Please design the part that backs a delivery robot's plastic skirt at its front corners, so that a collision doesn't break the skirt. We need 6,000 a year, for left and right corners.

Measure x from the centreline and y from the drive axle, front negative. At the right corner the skirt's inner face runs from (72, -249.7) almost straight to a corner at (227.7, -238.2), rounded at 67, and on to (229.3, -150). It leans in by 1 mm between heights 40 and 89. Above is the chassis plate, 8 mm S235, underside at 89; its edge can be cut to suit you. Nothing may hang below 40. A switch lead passes at x = 67, so stay beyond x = 71.

The robot can push with 419 N, centred 55 above the floor.

The skirt should touch steel before it bends far, so the rail follows its inner face about 1 to 2 mm behind it. I use a 5 mm S235 strip, cut by laser and rolled to an inside radius of 60 at the corner. S235 welds directly to the chassis plate, and paint protects both together.

The strip is 49 high and fills the space from 89 down to 40. The push acts 34 below the weld. Spread over 100 mm of length, it gives 419 x 34/(100 x 5²/6) = 34 MPa, far below the steel's 235.

It starts at x = 72, clear of the switch lead. With no holes, and the same section over its full height, the right rail turned over is the left one, so one part serves both corners.

The model, in build123d:

```python
"""Bumper rail. About its half height; the left one is the right one turned over."""

from math import acos, sin, tan
from build123d import *

SKIRT_Z = 40
PLATE_Z = 89
RAIL_T, RAIL_BEND, RAIL_LINE = 5, 60, [(72, -245.5), (223.5, -234), (224.5, -150)]  # middle line of the steel behind each corner of the bumper


def outline(corners):
    """A closed outline in XY through corners (x, y) or (x, y, radius)."""
    spots, path = [Vector(*c[:2]) for c in corners], []
    for k, corner in enumerate(corners):
        here, radius = spots[k], corner[2] if len(corner) > 2 else 0
        back, on = ((spots[i % len(spots)] - here).normalized() for i in (k - 1, k + 1))
        half = acos(back.dot(on)) / 2
        run = radius / tan(half)
        path.append((here + back * run, here + (back + on).normalized() * (radius / sin(half) - radius), here + on * run) if radius else (here,))
    edges = []
    for bend, following in zip(path, path[1:] + path[:1]):
        if len(bend) > 1:
            edges.append(Edge.make_three_point_arc(*bend))
        edges.append(Edge.make_line(bend[-1], following[0]))
    return Wire(edges)


def folded(line, thickness, radius):
    """The section of a sheet that is folded along this middle line."""
    spots = [Vector(*p) for p in line]
    ways = [(b - a).normalized() for a, b in zip(spots, spots[1:])]

    def skin(side):
        for spot, a, b in zip(spots, ways[:1] + ways, ways + ways[-1:]):
            corner, turn = spot + Vector(-a.Y - b.Y, a.X + b.X) * (side * thickness / 2 / (1 + a.dot(b))), side * a.cross(b).Z
            yield corner.X, corner.Y, 0 if abs(turn) < 0.01 else radius if turn > 0 else radius + thickness

    return Face(outline([*skin(-1), *[*skin(1)][::-1]]))


with BuildPart() as rail:
    with BuildSketch():
        add(folded(RAIL_LINE, RAIL_T, RAIL_BEND))
    extrude(amount=(PLATE_Z - SKIRT_Z) / 2, both=True)

result = rail.part
```
